Job: wet the floor just ahead of a floor scrubber's front roller, evenly over its 360 mm. The part sits inside the brush housing. Datum: the front wall's inner face, the roof's underside and the centre line.

- Supply: 1 L/min of water with detergent, through a push-in union for 8 mm tube that grips 16 mm. The tube's end must lie 32 mm above the datum roof and 130 to the left, pointing right.
- Way in: a notch in the roof's front edge, from 158 to 184 mm left and 12 deep from the wall.
- Roller: 64 mm in diameter, axis 39 behind the wall and 50 below the roof.
- End plates stand 184 mm to each side.
- The housing is stainless sheet, and can be welded to.
- The far end is shut by a push-in plug, so that the bar can be rinsed.
- 2,000 a year.

One bent tube can be feed pipe and nozzle row at once, with no joint inside the housing. I use 304 tube, 8 × 1 mm, to suit the union, the detergent and welding to the stainless wall.

From the union the tube runs left, turns down through the notch and turns again along the front wall. Both bends have a 16 mm radius. That leaves 26 mm straight at the inlet, enough for the 16 mm grip.

The bar touches the wall, its axis 22 mm below the roof. From there to the roller's axis is √(35² + 28²) = 45 mm, so the bristles pass 9 mm clear. Water falls 3 mm ahead of the roller's front.

Eight jets of 1.2 mm, 45 apart, are drilled downward in a jig after bending. Together they open 9 mm² against 28 mm² of bore, so water moves at 0.6 m/s in the bar and 1.8 in the jets, and the far jets get nearly as much as the near ones.

The spacing comes from the roller's length: 8 × 45 = 360 mm. Jets 40 apart would wet only 8 × 40 = 320 mm evenly, and the last 20 mm at each end of the roller would stay drier. The outer jets are 157.5 from the centre line. The left one lies 1.5 mm into the bend, where the tube has risen by less than 0.1 mm.

The model, in build123d:

```python
"""Spray bar. The front wall's inner face lies at x = -286, the roof's underside at z = 124 and the centre line at y = 0; x points to the rear, y to the right and z up."""

import math
from build123d import *

SHEET_T = 2
HOOD_X = (-288, -98)
SPRAY_D, SPRAY_BEND, SPRAY_Y, SPRAY_INLET = 8, 16, (-172, 172), (-130, 156)
SPRAY_X, SPRAY_Z, JETS_Y = HOOD_X[0] + SHEET_T + SPRAY_D / 2, 102, [(k + 0.5) * 45 for k in range(-4, 4)]  # eight jets wet the roller's 360
X, Y, Z = Vector(1, 0, 0), Vector(0, 1, 0), Vector(0, 0, 1)


def tan(degrees):
    return math.tan(math.radians(degrees))


def facing(at, way):
    """The place at a point whose z axis points that way."""
    way = Vector(way).normalized()
    return Plane(Vector(at), x_dir=X if abs(way.X) < 1e-6 else Y if abs(way.Y) < 1e-6 else Z, z_dir=way).location


def rod(at, way, d, length, draft=0):
    """A round bar from a point; with draft it widens on its way."""
    plane = Plane(facing(at, way))
    return Solid.make_cone(d / 2, d / 2 + length * tan(draft), length, plane) if draft else Solid.make_cylinder(d / 2, length, plane)


def drill(points, way, d, depth):
    """Takes holes out of the piece that is being built, each from a point along a way."""
    add([rod(at, way, d, depth) for at in points], mode=Mode.SUBTRACT)


def at_x(spots, x):
    return [(x, y, z) for y, z in spots]


def bent_tube(points, radius, d, wall=None):
    with BuildPart() as tube:
        with BuildLine() as path:
            FilletPolyline(*points, radius=radius)
        with BuildSketch(Plane(points[0], z_dir=Vector(points[1]) - Vector(points[0]))):
            Circle(d / 2)
            if wall:
                Circle(d / 2 - wall, mode=Mode.SUBTRACT)
        sweep(path=path.line)
    return tube.part


SPRAY_PATH = at_x((SPRAY_INLET, (SPRAY_Y[0], SPRAY_INLET[1]), (SPRAY_Y[0], SPRAY_Z), (SPRAY_Y[1], SPRAY_Z)), SPRAY_X)

with BuildPart() as bar:
    add(bent_tube(SPRAY_PATH, SPRAY_BEND, SPRAY_D, 1))
    drill([(SPRAY_X, y, SPRAY_Z) for y in JETS_Y], -Z, 1.2, SPRAY_D)

result = bar.part
```
